Each of four push buttons on a grinder's control panel needs a label that can't be taken for its neighbour's. A button's square body is 37 mm wide and 39 mm high; the next ones stand 71 mm to the side and 75 mm above or below, and over every button the panel is flat and free from 19.5 to 47 mm above its centre. Fingers with abrasive dust on them brush the panel all day, there is no access from behind once the buttons are wired, and at 60 machines a year 240 labels are used.

The label must clearly belong to one button, so its place matters most. It is 32 x 9 mm and sits centred 26 mm above the button's centre. That leaves 2 mm to its own button, but 25 mm to the one above. At 32 mm it is also narrower than the 37 mm body, so it reads as part of it.

It is laser cut from 0.8 mm aluminium 5052-H32 and painted dark. A blank plate would name no button, so before it is glued on, the button's name is engraved through the paint, 0.2 mm deep in letters 3 mm high, because printed words would wear off under the dust. The letters are cut in lines 0.4 mm wide and show as bare metal, and 0.6 mm of plate is left under them. A machine takes one each of SPINDLE, PUMP, CONTROL and STOP ALL, so 60 of each are made a year; the longest name takes about 21 of the 32 mm. The model shows SPINDLE, and the other three differ only in their name. There are no holes: glue holds it from the front, screws would take up much of so small a face, and the panel needs no extra drilling.

The corners have a radius of 3 mm, which leaves no point for a finger to catch and lift.

The model, in OpenSCAD:

```openscad
// Legend plate, from the middle of its glued face, which sits 26 mm above the button's centre.

$fn = 96;

wide = 32;
high = 9;
thick = 0.8;
corner_r = 3;
name = "SPINDLE";  // the others: "PUMP", "CONTROL", "STOP ALL"
letter = [2, 3];  // across, high
pitch = 2.7;  // from letter to letter
cut = 0.4;  // width of the engraved line
engraved = 0.2;  // through the paint

// the line of each letter, on a grid 4 wide and 8 high
lines = [
    ["A", [[0, 0], [2, 8], [4, 0], [3, 4], [1, 4]]],
    ["C", [[4, 7], [3, 8], [1, 8], [0, 7], [0, 1], [1, 0], [3, 0], [4, 1]]],
    ["D", [[0, 0], [0, 8], [3, 8], [4, 7], [4, 1], [3, 0], [0, 0]]],
    ["E", [[4, 0], [0, 0], [0, 4], [3, 4], [0, 4], [0, 8], [4, 8]]],
    ["I", [[2, 0], [2, 8]]],
    ["L", [[0, 8], [0, 0], [4, 0]]],
    ["M", [[0, 0], [0, 8], [2, 4], [4, 8], [4, 0]]],
    ["N", [[0, 0], [0, 8], [4, 0], [4, 8]]],
    ["O", [[1, 0], [0, 1], [0, 7], [1, 8], [3, 8], [4, 7], [4, 1], [3, 0], [1, 0]]],
    ["P", [[0, 0], [0, 8], [3, 8], [4, 7], [4, 5], [3, 4], [0, 4]]],
    ["R", [[0, 0], [0, 8], [3, 8], [4, 7], [4, 5], [3, 4], [0, 4], [2, 4], [4, 0]]],
    ["S", [[0, 1], [1, 0], [3, 0], [4, 1], [4, 3], [3, 4], [1, 4], [0, 5], [0, 7], [1, 8], [3, 8], [4, 7]]],
    ["T", [[0, 8], [4, 8], [2, 8], [2, 0]]],
    ["U", [[0, 8], [0, 1], [1, 0], [3, 0], [4, 1], [4, 8]]]
];

module lettering(name) {
    step = [(letter[0] - cut) / 4, (letter[1] - cut) / 8];
    for (k = [0 : len(name) - 1], line = lines)
        if (line[0] == name[k])
            for (j = [1 : len(line[1]) - 1])
                hull()
                    for (point = [line[1][j - 1], line[1][j]])
                        translate([(k - (len(name) - 1) / 2) * pitch + (point[0] - 2) * step[0], (point[1] - 4) * step[1]])
                            circle(d = cut, $fn = 16);
}

module label(wide, high, thick = 0.8, r = 3) {
    difference() {
        linear_extrude(height = thick)
            offset(r = r)
                square([wide - 2 * r, high - 2 * r], center = true);
        translate([0, 0, thick - engraved])
            linear_extrude(height = thick)
                lettering(name);
    }
}

label(wide, high, thick, corner_r);
```
